Behind a router spindle's square body spins a fan, 62 mm in diameter, lying 10 to 32 mm from the body's rear face; the shaft ends at 33 mm. Flat on that face lies the rear bearing's seat, 5 mm thick: an 80 mm disc with lugs 83 mm across and 59 mm high, whose four screw heads reach 9 mm from the face. The cover over it must let air in from behind, turn it into four ducts at the corners of the 90x103 mm body, and stop a 12 mm finger. Two M4 threads in the body, 45 mm above and below the axis, are there to hold it, and it may stand out 55 mm at most. The air is dusty, and the ducts together are open over 980 mm².

A hollow shell with a grille, open on one side, is moulded in one piece. PA6-GF30 is stiff at a 2.5 mm wall, and 1° of draft lets it leave the mould.

The rim matches the body's section. Above it the shell slopes in at 30° toward the grille, and the whole stands 46.7 mm high.

The grille has a round eye and two rings of windows, 9.5 and 5.4 mm wide, crossed by eight spokes. The thickest round probe that passes is 8.3 mm, through the eye, which narrows from 8.5 mm; that is well under a finger. Together they open about 1,200 mm², so the ducts and not the grille set the flow.

Inside, a ring of 50 mm bore leads the air to the blades and ends 1.5 mm from them, which limits the air that slips back round the fan.

Two screw wells, 8.5 mm wide, go down to seats 29 mm above the rim, so the heads are sunk and 40 mm screws reach 11 mm into the body.

The part in CadQuery (millimetres):

```python
"""Fan cover. Its rim lies on z = 0, the body's rear face, and z runs back to the grille; names that end in _Y count the other way."""

from math import cos, radians, tan
import cadquery as cq

WIDTH = 90
HEIGHT = 103
EDGE = 1.6
CLEAR = {3: 3.4, 4: 4.5, 5: 5.5}  # ISO 273 clearance holes
COVER_WALL, COVER_DRAFT, DOME_ANGLE, DOME_H = 2.5, 1, 30, 45
RING_D, RING_BORE, RING_H, GRILLE_H, RING_R = 67.5, 53.5, 46.7, 43.5, 0.7
GRILLE_BANDS, GRILLE_EYE, SPOKES, SPOKE_W = [(7.3, 16.8), (19.2, 24.6)], 8.5, 8, 2.4
COVER_SCREWS, COVER_SEAT, COVER_WELL = [(0, 45), (0, -45)], 29, 8.5
BOSS_D, WELL_BOSS_D = 8, 12
INLET_D, INLET_WALL, INLET_GAP = 50, 1.8, 1.5  # a ring that leads the air from the grille to the blades
MAZE_END_GAP = 1
SEAT_T = 5
SPOUT_L = 4
BLADE_H = 22
SPOUT_Y = -SEAT_T - SPOUT_L
FAN_Y = SPOUT_Y - MAZE_END_GAP


def slope(degrees):
    return tan(radians(degrees))


def turned(outline):
    """A solid of revolution about Z from (diameter, z) points."""
    return (
        cq.Workplane("XZ")
        .polyline([(d / 2, z) for d, z in outline])
        .close()
        .revolve(360, (0, 0, 0), (0, 1, 0))
    )


def at_screws(part):
    """The part repeated at each cover screw."""
    return cq.Workplane("XY").pushPoints(COVER_SCREWS).eachpoint(lambda loc: part.val().moved(loc))


def cover_form(wall):
    """The cover's outside, or with a wall the room inside it."""
    dome = DOME_H - wall / cos(radians(DOME_ANGLE))
    rim, well = RING_D - 2 * wall, RING_BORE + 2 * wall
    crown = turned([(0, 0), (RING_D + 80, 0), (RING_D + 80, dome - 40 * slope(DOME_ANGLE)), (rim, dome + wall * slope(DOME_ANGLE)),
                    (rim - 0.4, RING_H - wall), (well, RING_H - wall), (well - 0.4, GRILLE_H - wall), (0, GRILLE_H - wall)])
    if not wall:
        crown = crown.edges("%CIRCLE").filter(lambda e: e.radius() < RING_D / 2 + 1).fillet(RING_R)
    outline = cq.Sketch().rect(WIDTH - 2 * wall, HEIGHT - 2 * wall).vertices().chamfer(EDGE - 0.4 * wall).reset()
    return (
        cq.Workplane("XY")
        .placeSketch(outline)
        .extrude(RING_H + 1, taper=COVER_DRAFT)
        .intersect(crown)
    )


inlet, root = BLADE_H - FAN_Y + INLET_GAP, GRILLE_H - COVER_WALL

bosses = at_screws(
    turned([(0, 0), (BOSS_D, 0), (BOSS_D + 0.9, COVER_SEAT - COVER_WALL), (WELL_BOSS_D, COVER_SEAT - COVER_WALL),
            (WELL_BOSS_D + 0.6, DOME_H), (0, DOME_H)])
)
flare = 2 * COVER_SEAT * slope(COVER_DRAFT)
rib = (
    cq.Workplane("XY", origin=(0, (HEIGHT - 2 * COVER_WALL - 1) / 2, 0))
    .rect(6.5, 3)
    .workplane(offset=COVER_SEAT)
    .rect(6.5 + flare, 3 + flare)
    .loft()
)

windows = cq.Sketch()
for inner, outer in reversed(GRILLE_BANDS):
    windows = windows.circle(outer).circle(inner, mode="s")
for i in range(SPOKES // 2):
    windows = windows.rect(RING_D, SPOKE_W, angle=i * 360 / SPOKES, mode="s")
windows = windows.vertices().fillet(0.6).reset().circle(GRILLE_EYE / 2)

# the windows narrow towards the inside
vents = []
for face in windows.faces().vals():
    top = face.outerWire()
    bottom = top.offset2D(-COVER_WALL * slope(2), "intersection")[0].translate(cq.Vector(0, 0, -COVER_WALL))
    vents.append(cq.Solid.makeLoft([top, bottom]))
vents = cq.Compound.makeCompound(vents).translate(cq.Vector(0, 0, GRILLE_H))

room = cover_form(COVER_WALL).cut(bosses).cut(rib).cut(rib.mirror("XZ"))
cover = (
    cover_form(0)
    .cut(room)
    .union(turned([(INLET_D, root), (INLET_D + 0.3, inlet), (INLET_D + 2 * INLET_WALL - 0.3, inlet), (INLET_D + 2 * INLET_WALL, root)]))
    .cut(vents)
    .cut(at_screws(
        turned([(0, 0), (CLEAR[4] + 0.5, 0), (CLEAR[4], COVER_SEAT), (COVER_WELL - 0.3, COVER_SEAT), (COVER_WELL + 0.2, DOME_H), (0, DOME_H)])
    ))
)

result = cover
```
